A toy car steers by driving its two rear wheels at different speeds, so their tyres must grip smooth floors and carpet while being dragged round. Each tyre sits on a rigid drum 12.5 mm wide, whose radius falls from 57.45 mm at the inner flange to 57.3 at the outer side. Eleven evenly spaced keys on the drum are 2 mm wide and reach a radius of 58.1. Flanges of 59 mm radius shut the tyre in on both sides once it is fitted. The wheel carries about 2.3 N and passes up to 0.27 N m; the car's height asks for a rolling radius of 61 mm.

Grip and a fit without glue both call for a soft material, and TPE runs in ordinary injection moulds. The bore is about 0.3 mm smaller in radius than the drum, so the tyre is stretched on by 0.6%. Friction alone shouldn't carry the drive: 0.27 N m is 4.7 N at the drum, and slots for the eleven keys take it.

The tread is crowned, 61 mm in radius at the middle and 59.8 at the edges. The edges still stand 0.8 mm above the flanges, so hard plastic stays off the floor. There are 44 cross grooves, 1.2 mm wide and 1.4 deep at the crown. As 44 is four times 11, every key lies under the middle of a block and never under a groove, where the rubber would be thinnest.

The mould parts at the crown, and the gate sits on a tread block.

The model, in build123d:

```python
"""Tyre."""

import math
from build123d import *

REAR_R = 61
DRAFT = 1
RIB_DRAFT = 0.6
FLANGE_T = 2
DRUM_R = 57.3
DRUM_H = 14.5
TREADS, TREAD_W, TREAD_DEEP = 44, 1.2, 0.8
CROWN_W, CROWN_DEEP = 0.8, 0.2  # line round the tread
TYRE_KEYS, KEY_W, KEY_H = 11, 2, 0.8


def sense(points):
    """1 if the polygon runs anticlockwise, else -1."""
    return 1 if sum(a[0] * b[1] - b[0] * a[1] for a, b in zip(points, points[1:] + points[:1])) > 0 else -1


def outline(points, radius=0):
    with BuildSketch() as sketch:
        Polygon(*[p[:2] for p in points[::sense(points)]], align=None)
        for u, v, sweep in [p for p in points if p[2:]]:
            fillet(sketch.vertices().sort_by_distance((u, v, 0))[0], abs(sweep))
        if radius:
            fillet(sketch.vertices(), radius)
    return sketch.sketch


def corners(u0, u1, v0, v1, grow=0):
    return [(u0 - grow, v0 - grow), (u1 + grow, v0 - grow), (u1 + grow, v1 + grow), (u0 - grow, v1 + grow)]


def rect(u0, u1, v0, v1, grow=0, radius=0):
    return outline(corners(u0, u1, v0, v1, grow), radius)


def pad(sketch, start, end, angle=DRAFT, on=Plane.XY):
    """The sketch extruded from start to end, narrowing by the draft angle (widening if it is negative)."""
    way = Vector(0, 0, math.copysign(1, end - start))
    with BuildPart() as feature:
        extrude(Pos(0, 0, start) * sketch, abs(end - start), dir=way, clean=False)
        if angle:
            draft([f for f in feature.faces() if abs(f.normal_at().Z) < 0.5], Plane((0, 0, start), z_dir=way), angle)
    return feature.part.solid().moved(on.location)


def turned(profile, at=(0, 0), on=Plane.XY):
    """A profile of (radius, height) revolved about the plane's normal."""
    with BuildPart() as feature:
        revolve(Plane.XZ * outline(profile), Axis.Z, clean=False)
    return feature.part.solid().moved(on.location * Pos(*at))


def tyre_keys():
    return [pad(Rot(0, 0, 360 / TYRE_KEYS * k) * rect(DRUM_R - 0.8, DRUM_R + KEY_H, -KEY_W / 2, KEY_W / 2), FLANGE_T, DRUM_H, RIB_DRAFT) for k in range(TYRE_KEYS)]


mid = (FLANGE_T + DRUM_H) / 2
with BuildPart() as tyre:
    with BuildSketch(Plane.XZ):
        with BuildLine():
            Polyline((REAR_R - 1.2, FLANGE_T), (DRUM_R - 0.2, FLANGE_T), (DRUM_R - 0.3, DRUM_H), (REAR_R - 1.2, DRUM_H))
            ThreePointArc((REAR_R - 1.2, DRUM_H), (REAR_R, mid), (REAR_R - 1.2, FLANGE_T))
        make_face()
    revolve(axis=Axis.Z)
    with PolarLocations(REAR_R, TREADS, start_angle=180 / TREADS):
        Box(2 * (TREAD_DEEP + 0.6), TREAD_W, 3 * DRUM_H, mode=Mode.SUBTRACT)
    add([*tyre_keys(), turned([(REAR_R + CROWN_DEEP, mid - CROWN_W), (REAR_R + CROWN_DEEP, mid + CROWN_W), (REAR_R - CROWN_DEEP, mid)])], mode=Mode.SUBTRACT)

result = tyre.part
```
